- Holds an electrical cabinet's door shut and pulls it onto a foam gasket.
- It sits on the lock's shaft: a shoulder of 10 mm diameter, then a 7 mm square, 3 mm long. An M4 screw with a 12 mm washer holds it there.
- The cabinet's frame edge is 70 mm from the shaft's axis. With the door shut, the frame's inner face is 0.1 mm on the door's side of the shoulder.
- The cabinet's side wall is 83 mm from the axis.
- Seen from outside, the frame's edge is to the left of the shaft. The open cam points down, and the handle turns clockwise to shut.
- A quarter turn of the handle must press the gasket in by 2.5 mm.
- The gasket pulls on the cam's tip with an estimated 30 N.
- Indoors, some oil mist.
- 300 a year.

The cam is an arm, 16 mm wide and 4 mm thick. The shaft's square ends 1 mm short of the arm's back, so the washer clamps the arm against the shoulder. Washer and screw sit 1 mm further into the cabinet than on a 3 mm arm, and the lock's designer is asked to place them there. An M4 x 8 screw still has 6 mm of thread in the shaft. Its tip is 78 mm from the axis, so it reaches 8 mm behind the frame and stays 5 mm off the side wall. The 7.1 mm square hole slips over the shaft.

A square-edged tip would hit the frame, because the door starts 2.5 mm too far out. So the tip has a ramp of 20 degrees across one side, which begins at 0.8 mm and rises to the full 4 mm. Those 3.2 mm let the tip in behind the frame while the gasket is still unpressed. The rest of the tip stays flat and holds the door.

The weakest section is beside the square hole. With 30 N at about 72 mm the stress is 2160 / 23.7 = 91 MPa. Mild steel would yield at about 77 N, so the gasket must stay soft; its real force needs checking.

A flat 3 mm arm would not press the gasket in far enough. Beyond the washer it would bend by 30 × 66³ / (3 × 210000 × 36) = 0.38 mm, and the 0.1 mm at the frame would be lost too, so the gasket would go in by about 2 mm, not 2.5. So the arm is 4 mm thick, and between 50 and 60 mm from the axis it is bent 0.5 mm toward the door. It gives way by 30 × 66³ / (3 × 210000 × 85.3) = 0.16 mm and presses the gasket in by 2.5 + 0.5 - 0.1 - 0.16 = 2.74 mm.

The blank is laser cut, its tip is bent in a press, the ramp is milled, and the part is zinc plated.

The model, in FreeCAD:

```python
"""Lock cam. Its ramp draws the door onto the gasket.

The origin is on the shaft's axis, at the end of its square. z points to the door, the shoulder is at z = 3, and the tip points to -y.
"""

import math
import FreeCAD as App
import Part
from FreeCAD import Vector


def polar(radius, angle, centre=(0, 0)):
    return centre[0] + radius * math.cos(math.radians(angle)), centre[1] + radius * math.sin(math.radians(angle))


LOCK_CAM, THICKNESS = 78, 4
BACK = [(9, -1), (-50, -1), (-60, -0.5), (-LOCK_CAM - 1, -0.5)]  # the arm's back in (y, z); its tip is bent toward the door
RAMP_FOOT, RAMP_ANGLE = (-8, 0.3), 20
RAMP_AT = App.Placement(Vector(0, 8 - LOCK_CAM, 0), App.Rotation(Vector(0, 0, 1), 62))


def make_latch_cam(length):
    end = 8 - length
    outline = Part.Wire([
        Part.LineSegment(Vector(8, end, 0), Vector(8, 0, 0)).toShape(),
        Part.Arc(Vector(8, 0, 0), Vector(0, 8, 0), Vector(-8, 0, 0)).toShape(),
        Part.LineSegment(Vector(-8, 0, 0), Vector(-8, end, 0)).toShape(),
        Part.Arc(Vector(-8, end, 0), Vector(0, end - 8, 0), Vector(8, end, 0)).toShape(),
    ])
    cam = Part.Face(outline).extrude(Vector(0, 0, 6))
    cam.translate(Vector(0, 0, -2))
    side = BACK + [(y, z + THICKNESS) for y, z in BACK[::-1]]
    arm = Part.Face(Part.makePolygon([Vector(-9, y, z) for y, z in side + side[:1]])).extrude(Vector(18, 0, 0))
    square = Part.makeBox(7.1, 7.1, 6, Vector(-7.1 / 2, -7.1 / 2, -2))
    return cam.common(arm).cut(square)


# The cutter starts just outside the rounded end, so the ramp runs out cleanly
start = polar(-0.5, RAMP_ANGLE, RAMP_FOOT)
corners = [start, polar(12, RAMP_ANGLE, RAMP_FOOT), polar(12, 90, start)]
profile = Part.makePolygon([Vector(x, -30, z) for x, z in corners + [start]])
ramp = Part.Face(profile).extrude(Vector(0, 60, 0))
ramp = ramp.transformed(RAMP_AT.toMatrix())

result = make_latch_cam(LOCK_CAM).cut(ramp)
Part.show(result)
```
